Inside the cabinet of a crane-hung lifter stands a 21 kg battery. It must stay in its tray when the lifter is knocked over, and come out quickly when it has to be changed. Design the piece that holds it down.

- The battery is 350 mm long and 166 mm wide, with a flat top.
- Two M6 rods with wing nuts stand on its long centreline, 364 mm apart.
- At one end the covered poles begin 34 mm either side of the centreline, and nothing conductive may come near them.
- One half of the battery's plug, 40 mm long, 36 mm wide and 16 mm high, rides on this piece. Its mating face is 25 mm right of the middle. Two M3 x 20 screws, 26 mm apart across, hold it 20 mm behind that face.
- Worst load: the whole battery hanging on it, 206 N.
- 150 a year, in damp air.

A flat bar across the top, drawn down by the two wing nuts, is quick to remove and needs no bends. It is laser-cut from 6.35 mm S355 and zinc plated.

At 40 mm wide it carries the 36 mm plug and still keeps 14 mm from the pole covers on each side. It is 386 mm long, with 7 mm holes for the rods and 7.5 mm of metal outside them.

The worst case puts the whole 206 N at mid-span: 206 x 364 / 4 = 18.7 N m. The two plug screws weaken the bar near there and leave about 34 mm of width, or 228 mm3. That gives 82 MPa.

The thickness also serves the screws. They pass the 16 mm plug and have 4 mm left, which the tapped M3 holes take without nuts underneath, so the bar lies flat on the battery. The corners are rounded to 6 mm.

CAD program (build123d, mm):

```python
"""Battery retainer."""

from collections import namedtuple
from build123d import *

DISC_PLATE = 6.35
THREADS = {"M3": (3, 0.5, 2.5), "M4": (4, 0.7, 3.3), "M5": (5, 0.8, 4.2), "M6": (6, 1, 5), "M8": (8, 1.25, 6.8), "M10": (10, 1.5, 8.5),
           "M10x1": (10, 1, 9), "M16x1.5": (16, 1.5, 14.5), "M22x1.5": (22, 1.5, 20.5), "M24x1.5": (24, 1.5, 22.5), "M52x1.5": (52, 1.5, 50.5),
           "G1/4": (13.157, 1.337, 11.8), "G3/8": (16.662, 1.337, 15.5)}
TIE_ROD_X = 182
RETAINER_LENGTH, RETAINER_WIDTH, BATTERY_PLUG_X = 386, 40, 25
ON_BASE = (Align.CENTER, Align.CENTER, Align.MIN)


def rod(d, z0, z1, centre=(0, 0), plane=Plane.XY, mode=Mode.ADD):
    with Locations(plane.location * Pos(*centre, z0)):
        Cylinder(d / 2, z1 - z0, align=ON_BASE, mode=mode)


def bore(d, z0, z1, centre=(0, 0), plane=Plane.XY):
    rod(d, z0, z1, centre, plane, Mode.SUBTRACT)


Drilled = namedtuple("Drilled", "at way d depth thread thread_depth sink flat", defaults=(None, 0, 0, False))
NEG_Z = (0, 0, -1)


def tapped(mouth, way, thread, thread_depth, depth=None):
    """With no depth of its own the hole goes through a wall that is thread_depth thick."""
    _, pitch, drill = THREADS[thread]
    return Drilled(mouth, way, drill, depth, thread, thread_depth) if depth else Drilled(mouth, way, drill, thread_depth + 3.5 * pitch, thread, thread_depth + 2 * pitch)


def drill(holes):
    for hole in holes:
        plane = Plane(hole.at, z_dir=hole.way)
        bore(hole.d, -0.5, hole.depth, plane=plane)
        if not hole.flat:
            with Locations(plane.location * Pos(0, 0, hole.depth)):
                Cone(hole.d / 2, 0, 0.3 * hole.d, align=ON_BASE, mode=Mode.SUBTRACT)
        if hole.thread:
            bore(THREADS[hole.thread][0], -0.5, hole.thread_depth, plane=plane)
        if hole.sink:
            with Locations(plane):
                Cone(hole.sink / 2, 0, hole.sink / 2, align=ON_BASE, mode=Mode.SUBTRACT)


BATTERY_PLUG_SCREWS = [(BATTERY_PLUG_X - 20, side * 13) for side in (-1, 1)]
RETAINER_HOLES = [tapped((*p, DISC_PLATE), NEG_Z, "M3", DISC_PLATE) for p in BATTERY_PLUG_SCREWS]

with BuildPart() as part:
    with BuildSketch():
        RectangleRounded(RETAINER_LENGTH, RETAINER_WIDTH, 6)
        with Locations((-TIE_ROD_X, 0), (TIE_ROD_X, 0)):
            Circle(3.5, mode=Mode.SUBTRACT)
    extrude(amount=DISC_PLATE)
    drill(RETAINER_HOLES)

result = part.part
```
